Design the insulation between the coils and the iron in one slot of a 200 V motor stator.

- The slot lies between two teeth set at 15° either side of its middle line. Each tooth is 11 mm wide, with straight flanks from 44 to 52.5 mm from the motor's axis.
- The slot is open on its outer side while 1 mm wire is wound round both teeth. A yoke then slides on axially, with flats 52.5 mm from the axis, square to each tooth.
- The two finished coils leave about 1.2 mm between them.
- The stack is 37 mm long, +1.2/-0.3 mm. Wire must stay 2.5 mm from bare iron at the ends.
- Test voltage is 1500 V; the winding runs at about 115 °C. Resin is cast in afterwards.
- Quantity: 480,000 a year.

Thin sheet leaves the most room for copper, so this is a PET laminate 0.25 mm thick, in a grade for class F. The test voltage puts 6 kV/mm across it, well within what such a laminate stands.

One strip covers the slot's floor and both flanks. Its two outer flaps stand open during winding. They then fold over the coils, which keeps the wire off the yoke as it slides past, and tuck 3.4 mm down between the coils. The two tucked layers take 0.5 mm of the 1.2 mm there, so the coils don't grip them: the set folds hold the flaps in until the yoke shuts over them, and the resin then fixes them.

The strip is 43.2 mm long, so it stands 2.5 mm beyond the iron at each end of the tallest stack, 38.2 mm, and 3.1 mm beyond a 37 mm stack. A 42 mm strip would do for a 37 mm stack, but on the tallest it would stand only 1.9 mm beyond, 0.6 mm short of the need. On shorter stacks the strip's ends reach up to 0.75 mm past the straight sides of the plastic saddles that carry the wire over the teeth's ends; there the wire bends them over the saddles' round edges. Its outer folds lie 0.1 mm inside the yoke's flats. A steel-rule die cuts the flat blank, and six folds are set hot over a form so that the liner keeps its shape before winding.

The part in OpenSCAD (millimetres):

```openscad
// Slot liner.

$fn = 96;

SLOTS = 12;
SHEET = 0.5;
SHEETS = 74;
STACK_L = SHEET * SHEETS;
HALF_SLOT = 180 / SLOTS;
TOOTH_W = 11;
TOOTH_NECK = 44;
SLOT_BACK = 52.5;
LINER_T = 0.25;
LINER_BEND = 0.3;
LINER_PROUD = 3.1;  // the overhang at each end of a 37 mm stack; the tallest, 38.2 mm, leaves 2.5
LINER_PLAY = 0.1;
LINER_TUCK = 3.5;

function unit(v) = v / norm(v);
function polar(radius, angle) = radius * [cos(angle), sin(angle)];
function reversed(list) = [for (i = [len(list) - 1 : -1 : 0]) list[i]];

// A corner (x, y, radius) turned about the axis.
function turn(corner, angle) =
    let (c = cos(angle), s = sin(angle))
    [corner.x * c - corner.y * s, corner.x * s + corner.y * c, corner.z];

// The arc that rounds corner p between its neighbours a and b.
function rounded(a, p, b, radius) =
    let (
        u = unit(a - p),
        v = unit(b - p),
        half = acos(u * v) / 2,
        centre = p + unit(u + v) * radius / sin(half),
        start = p + u * radius / tan(half) - centre,
        from = atan2(start.y, start.x),
        sweep = (cross(v, u) > 0 ? 1 : -1) * (180 - 2 * half),
        steps = max(2, ceil($fn * abs(sweep) / 360))
    )
    [for (i = [0 : steps]) centre + polar(radius, from + sweep * i / steps)];

// A face through corners (x, y, radius), sharp where the radius is 0.
module outline(corners) {
    n = len(corners);
    xy = [for (c = corners) [c.x, c.y]];
    polygon([
        for (i = [0 : n - 1])
            each corners[i].z > 0
                ? rounded(xy[(i + n - 1) % n], xy[i], xy[(i + 1) % n], corners[i].z)
                : [xy[i]]
    ]);
}

// A corner given along and across a tooth, seen from the middle of the slot beside it.
function in_slot(x, y, radius) = turn([x, y, radius], -HALF_SLOT);

// Corners below the X axis, then their twins above it.
function mirrored(half) = concat(half, [for (c = reversed(half)) [c.x, -c.y, c.z]]);

// The liner's line, inset from its outside. It lines floor and flanks; its flaps fold over the coils and tuck in between them.
function liner_corners(inset) =
    let (
        radius = LINER_BEND + LINER_T - inset,
        cosine = cos(HALF_SLOT),
        lean = tan(HALF_SLOT),
        flank = TOOTH_W / 2 + inset,
        back = SLOT_BACK - LINER_PLAY - inset,
        lane = LINER_PLAY / 2 + inset
    )
    mirrored([
        [SLOT_BACK / cosine - LINER_TUCK, -lane, 0],
        [back / cosine - lane * lean, -lane, radius],
        in_slot(back, flank, radius),
        in_slot(TOOTH_NECK + inset / cosine - inset * lean, flank, radius)
    ]);

module slot_liner() {
    linear_extrude(height = STACK_L + 2 * LINER_PROUD, center = true)
        outline(concat(liner_corners(0), reversed(liner_corners(LINER_T))));
}

slot_liner();
```
